To start or stop a cat toy, the owner presses this part with a finger, and it passes the push to a small switch inside. It sits in a 10.5 mm round hole in a 2 mm wall that leans 2°, and it must not fall out or be pulled out by a claw. Taking the wall's outer face on the hole's axis as datum, the switch's 3.5 mm plunger ends 3.8 mm inside, moves 0.25 mm and needs 1.6 N. It goes in from within before the wall is set over the switch, and 60,000 are needed a year.

Since it goes in from the inside, a flange can hold it without clips. At 12.6 mm across it overlaps the hole by about 1 mm all round, and once the wall is on, the switch behind keeps it from dropping back. Until then it is loose, and if it slips in by more than 0.57 mm it strikes the plunger from the side, so the cap must face down, with nothing touching it, while the wall is set over the switch: its own weight then holds it out. ABS, moulded, is stiff enough for 1.6 N.

The cap is 10 mm across, which leaves 0.25 mm of play round it, and it tapers 1° towards the face. It stands up to 0.9 mm proud of the wall. The stroke is about 0.8 mm: 0.57 mm of free travel, so the switch is never held down by tolerances, then 0.25 mm on the plunger. The face therefore stays level with the wall when it is fully pressed. Nothing springs back the free travel, so after a press the cap may stay on the plunger, 0.33 mm proud, and it can rattle a little.

A shallow dish, 0.4 mm deep, guides the finger, and the edge is rounded 0.7 mm. The back is hollowed so that the face sinks in less as it cools. A 2.2 mm stem stays in the middle and presses the plunger on its axis, even if the finger lands off centre. A solid stem would be 1.7 times as thick as the 1.3 mm face before it and would leave a sink mark in the dish, where about 0.6 times is the usual limit. So the stem is a cross of two 0.6 mm ribs, 2.2 mm across. Even where they cross, it is only 0.85 mm thick, 0.65 times the face.

The part in FreeCAD (millimetres):

```python
"""Button. The flange stands on z = 0, which lies 3.22 mm inside the wall's outer face on the hole's axis; the face looks to +z, out of the wall."""

import math
import FreeCAD as App
import Part
from FreeCAD import Vector

HEIGHT = 77  # floor to the face of the lid
WIDTH = 121
EDGE = 6  # round of the top edge
SHOULDER = HEIGHT - EDGE
LEAN = 2  # draft of the walls
WALL = 2
BUTTON_Z = 54
BUTTON_D = 10
BUTTON_PROUD = 0.9
BUTTON_FLANGE, BUTTON_T = 12.6, 1


def tan(degrees):
    return math.tan(math.radians(degrees))


def wall_x(z, inset=0):
    """Half the width of the toy's housing at that height above the floor."""
    return WIDTH / 2 + (SHOULDER - z) * tan(LEAN) - inset


def pillar(d, z0, z1, draft=0):
    """A boss or hole that is d across at z0 and narrows towards z1."""
    height = abs(z1 - z0)
    base, axis = Vector(0, 0, z0), Vector(0, 0, z1 - z0)
    if draft:
        return Part.makeCone(d / 2, d / 2 - height * tan(draft), height, base, axis)
    return Part.makeCylinder(d / 2, height, base, axis)


BUTTON_BACK = wall_x(BUTTON_Z + BUTTON_FLANGE / 2, WALL) - BUTTON_T

face = wall_x(BUTTON_Z) + BUTTON_PROUD - BUTTON_BACK
button = pillar(BUTTON_FLANGE, 0, BUTTON_T)
button = button.fuse(pillar(BUTTON_D, BUTTON_T, face, 1)).removeSplitter()
button = button.makeFillet(0.7, [e for e in button.Edges if e.CenterOfMass.z > face - 0.01])
button = button.cut(Part.makeSphere(25, Vector(0, 0, face + 24.6)))  # dished for the finger
button = button.cut(pillar(BUTTON_D - 2.6, 0, face - 1.7, 1))
ribs = []
for x, y in ((2.2, 0.6), (0.6, 2.2)):  # a cross of thin ribs presses the switch and leaves no sink mark
    ribs.append(Part.makeBox(x, y, face - 1.7, Vector(-x / 2, -y / 2, 0)))
button = button.multiFuse(ribs).removeSplitter()

result = button
Part.show(result)
```
